The outer wings of a drone plug into its 980 mm centre section on round tubes. This part receives both tubes and carries bending from one side to the other. Distances are from the aircraft's centre line.

- The tubes are 40 mm in outside diameter. They enter from each end, at 490, and reach in to 142.
- Each is held by an M5 screw from below at 160.
- Each stops against a 4 mm pin that stands upright across the bore at 146. A slot in the tube's inner end, 4.2 mm wide and 6 mm deep, takes the pin.
- Eight ribs close round the part and are bonded to it. The outermost ones end at 490.
- Worst bending, at 6 g: about 1,230 N m at the pins. A spar beside the part takes a share.
- The wings are plugged in and pulled out for every trip by van.
- Yearly need: 40.

One straight tube through the whole centre section avoids a joint at the point of highest bending. I take drawn tube, 45 mm outside with a 2.3 mm wall. Its 40.4 mm bore lets the 40 mm wing tubes slide in by hand.

The alloy is settled at the stop pins, whose holes lie top and bottom, where bending stress peaks. The net section modulus there is about 2,750 mm³. If the tube carried all 1,230 N m, it would see some 445 MPa. 6061-T6 yields at 240, while 7075-T6 yields near 480. The spar's share is the real margin.

The tube is sawn to 980 mm and drilled in a jig. The pin holes are 4.1 mm and go through both walls. The 5.5 mm screw holes go through the lower wall only, which leaves the top whole at that point.

The part in build123d (millimetres):

```python
"""Centre sleeve."""

from build123d import *

CLEAR = {3: 3.4, 4: 4.5, 5: 5.5, 6: 6.6, 8: 8.5}
CENTRE_HALF = 490
JOINER_GRIP = 340
SLEEVE_D = 45
SLEEVE_WALL = 2.3
JOINER_SCREW_AT = 330  # each side of the joint
JOINER_NOSE_L = 8
STOP_PIN_D, STOP_SLOT = 4, (4.2, 6)  # the pin in the centre sleeve; width and depth of the joiner's slot for it
SIDES = (-1, 1)
TOP = (Align.CENTER, Align.CENTER, Align.MAX)


def bore(place, d, depth):
    """A hole from a place, against its z."""
    with Locations(place):
        Cylinder(d / 2, depth, align=TOP, mode=Mode.SUBTRACT)


def from_below(x, d):
    return Pos(x, 0, -d / 2) * Rot(180, 0, 0)


STOP_PIN_Y = CENTRE_HALF - JOINER_GRIP - JOINER_NOSE_L + STOP_SLOT[1] - STOP_PIN_D / 2
CENTRE_SLEEVE_HOLES = [(from_below(side * y, SLEEVE_D), *size) for side in SIDES for y, size in ((CENTRE_HALF - JOINER_SCREW_AT, (CLEAR[5], 6)), (STOP_PIN_Y, (STOP_PIN_D + 0.1, SLEEVE_D + 2)))]
d = SLEEVE_D
wall = SLEEVE_WALL
first = -CENTRE_HALF
last = CENTRE_HALF
holes = CENTRE_SLEEVE_HOLES

with BuildPart() as part:
    with BuildSketch(Plane.YZ.offset(first)):
        Circle(d / 2)
        Circle(d / 2 - wall, mode=Mode.SUBTRACT)
    extrude(amount=last - first)
    for hole in holes:
        bore(*hole)

result = part.part
```
